- Closes the end of a square tube beam and holds the nut by which an M8 bolt draws the beam against a flat steel face.
- Datum: the beam's axis, which is also the bolt's.
- Beam: 40 mm square outside, with a raw bore of 37 mm nominal, 1.5 mm corner radii and a raised weld seam inside one wall.
- Nut: an M8 weld nut on the inner side, with a 10.4 mm round pilot.
- Bolt pull: 12.5 kN, with the plate's outer face flat on its seat.
- The joint to the beam must stay clear of that seat.
- Liquid from washing must be able to leave the beam past this part.
- Needed: 2,400 a year.

A 4 mm plate would hold only three turns of M8, too few for 12.5 kN, so the thread is in the weld nut. Its pilot centres in a 10.5 mm hole.

The plate is 36.2 mm square. That leaves 0.4 mm all round in a 37 mm bore, so it still slips in when the raw tube is a little small. Its corners have the bore's 1.5 mm radius.

The 4 mm thickness lets it sit 1.5 mm inside the beam and stand 2.5 mm out. The step makes a corner for a fillet weld that stays behind the seat and needs no dressing.

Each side has a half-round notch, cut on a 6 mm circle. One clears the tube's seam whichever way the plate is turned, and the notches drain the beam. S235 sheet is laser cut with the hole and notches in one pass, then tumbled. The seat is masked from powder.

The model, in FreeCAD:

```python
"""End plate."""

import FreeCAD as App
import Part
from FreeCAD import Vector

PLATE = 36.2  # slips into the beam's raw bore
PLATE_T = 4
PLATE_CORNER = 1.5
PLATE_NOTCH = 6  # in each side; clears the tube's inner seam and drains the beam
WELD_NUT_HOLE = 10.5  # for the pilot of a DIN 929 M8 nut

# Set into the beam's end, fillet welded between its notches and left as welded; it carries a weld nut
plate = Part.makeBox(PLATE, PLATE, PLATE_T, Vector(-PLATE / 2, -PLATE / 2, 0))
corners = [e for e in plate.Edges if abs(e.tangentAt(e.FirstParameter).z) > 0.99]
plate = plate.makeFillet(PLATE_CORNER, corners)

holes = [Part.makeCylinder(WELD_NUT_HOLE / 2, PLATE_T)]
for x, y in ((1, 0), (0, 1), (-1, 0), (0, -1)):
    center = Vector(x * PLATE / 2, y * PLATE / 2, 0)
    holes.append(Part.makeCylinder(PLATE_NOTCH / 2, PLATE_T, center))
plate = plate.cut(holes).removeSplitter()

result = plate
Part.show(result)
```
